When a pipette stands in its charger, two studs on the sides of its cap touch the charger's spring contacts. This is one of them.
- Supply: 5 V, charging a 300 mAh cell
- Cap: plastic, with a hole of 1.388 mm diameter and 6.3 mm length; at its outer end a recess 2.6 mm across and about 0.1 mm deep, at its inner end an open pocket
- Stands at least 1 mm out of the cap's side
- Lead: 0.7 mm over its insulation, soldered on before the stud goes in from outside, so the joint must pass through the hole
- Stays in place without glue when the spring contact rubs over it
- Bare to the air, handled, and wiped with 70% ethanol: its face must not tarnish
- 24,000 a year

With 24,000 a year of a stud 9.6 mm long, cold heading from wire wastes almost nothing. Brass C260 is ductile enough for it, conducts well and takes solder. Gold plating over nickel keeps the face from tarnishing under fingers and ethanol; without the nickel, the brass's zinc and copper would work through the gold.

The shank is the 1.4 mm wire itself, 0.012 mm over the hole. Alone, that's too little to hold every stud: moulded hole and headed shank together can be some 0.03 mm off, so some studs would sit loose. So the shank has six straight ribs, 1.5 mm across their crests, along the 2 mm under the head. The heading die forms them, and they stay at least 0.08 mm over the hole. Their inner ends slope, so that they press the plastic aside and don't shave it off.

The head is 2.4 mm across and fits the recess with 0.1 mm all round. It's 1.6 mm high, so it stands about 1.5 mm out of the cap, and its shoulder stops the stud at the right depth. It holds 6.6 mm³, or 4.3 mm of wire. That's three wire diameters, too much to upset in one blow without buckling, so it takes two.

The last 1.5 mm of the shank is reduced to 0.9 mm. That leaves 0.24 mm all round in the hole for the bare strand and solder. A lead this thin commonly has seven wires of 0.1 mm, 0.3 mm thick while they're twisted, so they must be fanned out along the tail in one layer before soldering. The tail ends up in the pocket. The model still lacks the plating and the fanned-out wires.

The model, in build123d:

```python
"""Contact."""

from build123d import *

CONTACT_D = 1.4
CONTACT_L = 8
CONTACT_RIB_D = 1.5  # across the ribs' crests


def revolved(*outline):
    """A solid of revolution about z, from (radius, height) corners."""
    return Solid.revolve(Face(Wire.make_polygon([(r, 0, z) for r, z in outline])), 360, Axis.Z)


def contact_outline():
    """Its lead is soldered to the thin tail before it is pressed in"""
    r = CONTACT_D / 2
    return [(0, -CONTACT_L), (r - 0.25, -CONTACT_L), (r - 0.25, 1.5 - CONTACT_L), (r, 2 - CONTACT_L), (r, 0), (1.2, 0), (1.2, 1.1), (0.8, 1.6), (0, 1.6)]


def contact_rib():
    """One of the ribs that hold it in the cap; it slopes at its inner end and runs up into the head"""
    r = CONTACT_RIB_D / 2
    side = [(0.5, -2.1), (r - 0.07, -2.1), (r, -1.7), (r, 0.5), (0.5, 0.5)]
    return Solid.extrude(Face(Wire.make_polygon([(x, -0.1, z) for x, z in side])), (0, 0.2, 0))


with BuildPart() as contact:
    add(revolved(*contact_outline()))
    with PolarLocations(0, 6, 30):
        add(contact_rib())

result = contact.part
```
